- Upper rear cover of a spraying drone: shelters the power board and holds the battery's catch.
- Datum: seam with the lower cover, z = 0; x from the centre line, y forward from the aircraft's middle.
- Frame: passes out through both sides up to z = 80, from y = −305 forward past the cover's front; takes M4 screws at (±106, −288), z = 80. Arm cables leave above it through foam that begins at x = ±122 and fills y −287.5 to −217.5, up to z = 114.5.
- Power board: x ± 86, y −326 to −225, top at z = 87.6.
- Battery connector: comes down through the roof at (0, −244), 60 × 20 mm, sealed from below by a gasket at z = 116.
- Catch: a sprung lever turning on an M4 insert at (0, −292), underside at z = 125, with stops for 90° of travel.
- Battery: slides down in front of the cover. Two ribs on it, at x = ±24, run along the cover's front wall with 0.4 mm of play and line up the connector; the wall stands at y = −214 at the seam and leans back 1.5°.
- Load: the 6 kg battery hangs on the catch if the aircraft turns over, 60 N.
- Sun, rain, spray mist. 20,000 a year.

The cover lives in the sun, so I mould it in ASA, which keeps its colour and toughness there without paint. Walls are 2 mm and drafted toward the seam, and the roof stands at z = 118, which leaves about 28 mm over the board for parts and plugs, but only 10 mm under the catch's ribs, between y = −294 and −281.

The catch is the hard part: 60 N pulls up on a thin roof. Its insert sits in an 11 mm boss, and ribs under the roof carry the pull sideways toward the two cover screws, which stand in deep wells down to the frame. Two 4 mm pegs beside the boss stop the lever at each end of its travel. The insert's 5 mm hole ends at z = 118, 1 mm below the insert, so that the roof's 2 mm stay whole: a hole right through would open above the power board, with only the screw's thread to keep the rain out.

The connector's mouth is 64 × 24 mm, 2 mm clear all round, and the flat roof beneath is left free for the gasket. The side openings run down to the seam, so the cover drops over frame and cables. A rib behind each opening closes the gap at the foam. The back face is ribbed outside.

The model, in build123d:

```python
"""Tail top."""

from math import asin, cos, degrees, radians, sin, tan
from build123d import *

CUT, KEEP = Mode.SUBTRACT, Mode.INTERSECT
Z = Vector(0, 0, 1)


def polar(r, angle, at=(0, 0)):
    return at[0] + r * cos(radians(angle)), at[1] + r * sin(radians(angle))


def both(*spots):
    """Each spot and its twin on the other side of x = 0."""
    return [(s * x, y) for x, y in spots for s in (1, -1)]


def whole(half):
    """An outline from its right half. Corners are (x, y) or (x, y, radius)."""
    return [*half, *((-p[0], *p[1:]) for p in reversed(half))]


def rect(x0, x1, y0, y1, r=0):
    return [(x0, y0, r), (x1, y0, r), (x1, y1, r), (x0, y1, r)]


def oblong(w, h, r=0, at=(0, 0)):
    return rect(at[0] - w / 2, at[0] + w / 2, at[1] - h / 2, at[1] + h / 2, r)


CLEAR = {3: 3.4, 4: 4.5, 5: 5.5, 6: 6.6, 8: 8.5}
REAR_Z = 668
DRAFT, PIN_DRAFT = 1.2, 0.6
YOKE_HALF = 40
YOKE_FACE = 302
COVER_SCREWS = both((106, 288))
COVER_WALL, WELL_D = 2, 10
TAIL_Z, TAIL_H = REAR_Z - YOKE_HALF, 118
TAIL_PLAN = whole([(118, -366), (138, -346), (138, -214)])
TAIL_TOP = ([(-376, -60), (-204, -60), (-204, TAIL_H), (-340, TAIL_H), (-376, 40)], whole([(148, -60), (148, 92), (116, 130)]), 12)
TAIL_RIBS = [(18 * k, 4.4) for k in range(-4, 5)] + both((98, 14))  # place and width: fine ribs between two broad bands
SIDE_SEAL_X = 122
SIDE_SEAL_END = -286
PACK_Y = -136
PACK_RIM = 752
PLUG_Y = -108
TOGGLE_Y = -292
SOCKET_MOUTH = (64, 24)  # 2 mm round the battery's plug
TOGGLE_PEG = 16
TOGGLE_PEG_D = 4
TOGGLE_OPEN = 90


def blended(points, radii, closed=True):
    """A line through points in space, each corner rounded to its radius."""
    corners = []
    for k, (p, r) in enumerate(zip(points, radii)):
        if r:
            a, b = (points[k - 1] - p).normalized(), (points[(k + 1) % len(points)] - p).normalized()
            half = radians(a.get_angle(b)) / 2
            corners.append((p + a * (r / tan(half)), p + (a + b).normalized() * (r / sin(half) - r), p + b * (r / tan(half))))
        else:
            corners.append((p,))
    edges = []
    for here, onward in zip(corners, corners[1:] + corners[:1] * closed):
        if len(here) == 3:
            edges.append(Edge.make_three_point_arc(*here))
        if (onward[0] - here[-1]).length > 1e-6:
            edges.append(Edge.make_line(here[-1], onward[0]))
    return Wire(edges)


def sketch(points, z=0, on=Plane.XY):
    return Face(blended([on.from_local_coords((p[0], p[1], z)) for p in points], [p[2] if len(p) > 2 else 0 for p in points]))


def inset(points, by):
    """The same outline, moved inward."""
    flat = [Vector(p[0], p[1]) for p in points]
    hand = 1 if sum(a.cross(b).Z for a, b in zip(flat, flat[1:] + flat[:1])) > 0 else -1
    out = []
    for k, p in enumerate(flat):
        a, b = (p - flat[k - 1]).normalized(), (flat[(k + 1) % len(flat)] - p).normalized()
        q = p + Z.cross(a + b) * (hand * by / (1 + a.dot(b)))
        r = points[k][2] if len(points[k]) > 2 else 0
        out.append((q.X, q.Y, r and max(r - by * (1 if hand * a.cross(b).Z > 0 else -1), 0.2)))
    return out


def lean(height, draft=DRAFT):
    return abs(height) * tan(radians(draft))


def ruled(sections):
    """A solid with straight flanks from section to section."""
    skin = Solid.make_loft([section.outer_wire() for section in sections], ruled=True).faces()
    straight = lambda face: all(abs(e.length - (e @ 1 - e @ 0).length) < 1e-6 for e in face.edges())
    return Solid(Shell([Face(Wire([Edge.make_line(e @ 0, e @ 1) for e in face.edges()])) if straight(face) else face for face in skin]))


def prism(points, z0, z1, draft=0, on=Plane.XY):
    """An outline at z0 drawn out to z1, narrowing by the draft."""
    if draft:
        return ruled([sketch(points, z0, on), sketch(inset(points, lean(z1 - z0, draft)), z1, on)])
    return Solid.extrude(sketch(points, z0, on), on.z_dir * (z1 - z0))


def rod(spot, d, z0, z1, draft=0, on=Plane.XY):
    """A round of diameter d at z0 drawn out to z1, narrowing by the draft."""
    foot = Plane(on.from_local_coords((*spot, z0)), on.x_dir, on.z_dir * (z1 - z0))
    if draft:
        return Solid.make_cone(d / 2, d / 2 - lean(z1 - z0, draft), abs(z1 - z0), foot)
    return Solid.make_cylinder(d / 2, abs(z1 - z0), foot)


def pad(points, z0, z1, draft=0, on=Plane.XY, mode=Mode.ADD):
    add(prism(points, z0, z1, draft, on), mode=mode)


def boss(spots, d, z0, z1, draft=0, on=Plane.XY, mode=Mode.ADD):
    add([rod(p, d, z0, z1, draft, on) for p in spots], mode=mode)


def swollen(core, r):
    return core.solid().offset_3d([], r, kind=Kind.ARC)


def carved(plan, side, front, r, way, wall=0, draft=1.5):
    """A cover's body from its three views, all edges blended to r, on one side (way) of its seam at z = 0. With wall: the room inside."""
    core = prism(inset(plan, r - lean(20, draft)), -20 * way, 160 * way, draft)
    core = (core & prism(inset(side, r), -600, 600, on=Plane.YZ)).solid() & prism(inset(front, r), -600, 600, on=Plane.XZ)
    return swollen(core, r - wall).cut(prism(oblong(1200, 1200), 0, -60 * way)).solid()


def hollow(room, wells, way):
    """Cuts a cover's room, and sinks a well for each screw: (spots, height of the face that it bears on)."""
    add(room.cut(*(rod(p, WELL_D + 2 * COVER_WALL, z, way * 160, -PIN_DRAFT) for spots, z in wells for p in spots)), mode=CUT)
    for spots, z in wells:
        boss(spots, WELL_D, z + way * COVER_WALL, way * 160, -PIN_DRAFT, mode=CUT)
        boss(spots, CLEAR[4], z, z + way * COVER_WALL, mode=CUT)


def tail_openings():
    """For the yoke, and above it for the arm cables."""
    return [prism(rect(s * SIDE_SEAL_X, s * 150, -YOKE_FACE - 20, -200), 0, 2 * YOKE_HALF + 0.5, DRAFT)
            + prism(rect(s * SIDE_SEAL_X, s * 150, SIDE_SEAL_END, -200), 0, 112, DRAFT) for s in (1, -1)]


TOGGLE_Z = PACK_RIM + 1
PEG_ANGLE = 2 * degrees(asin(TOGGLE_PEG_D / 2 / TOGGLE_PEG))
TOGGLE_STOPS = (-90 - PEG_ANGLE, TOGGLE_OPEN - 90 + PEG_ANGLE)


def tail_ribs():
    """Carry a pull on the battery's toggle out to the cover's screws."""
    depth = prism(whole([(40, TAIL_H - 20), (110, TAIL_H - 10), (110, TAIL_H)]), 250, 350, on=Plane.XZ)
    plans = [oblong(212, 1.9, at=(0, y)) for y in (-282, -293)] + [rect(x - 0.9, x + 0.9, -293, -282) for x in (-7, 7)]
    return [(prism(plan, TAIL_H, TAIL_H - 22, PIN_DRAFT) & depth).solid() for plan in plans]


def seal_ribs():
    """Close the gap behind each side seal."""
    return [prism(rect(s * (SIDE_SEAL_X - 1), s * 150, SIDE_SEAL_END - 2.4, SIDE_SEAL_END - 0.4), TAIL_H, 2 * YOKE_HALF + 1.5, PIN_DRAFT) for s in (1, -1)]


with BuildPart() as cover:
    add([prism(oblong(w, 60, at=(x, -350)), 0, 125, 0.55) for x, w in TAIL_RIBS])
    add(carved(TAIL_PLAN, *TAIL_TOP, 1, -1.8), mode=KEEP)
    add(carved(TAIL_PLAN, *TAIL_TOP, 1))
    boss([(0, TOGGLE_Y)], 11, TAIL_H, TOGGLE_Z - TAIL_Z, 2)
    boss([polar(TOGGLE_PEG, turn, (0, TOGGLE_Y)) for turn in TOGGLE_STOPS], TOGGLE_PEG_D, TAIL_H + 4.4, TAIL_H, -PIN_DRAFT)
    hollow(carved(TAIL_PLAN, *TAIL_TOP, 1, COVER_WALL).cut(*tail_ribs(), *seal_ribs()), [([(x, -y) for x, y in COVER_SCREWS], 2 * YOKE_HALF)], 1)
    boss([(0, TOGGLE_Y)], 5, TAIL_H, TOGGLE_Z - TAIL_Z, mode=CUT)  # blind, so that the roof below keeps the rain out
    pad(oblong(*SOCKET_MOUTH, 4, (0, PACK_Y + PLUG_Y)), TAIL_H - 3, TAIL_H, mode=CUT)
    add(tail_openings(), mode=CUT)

result = cover.part
```
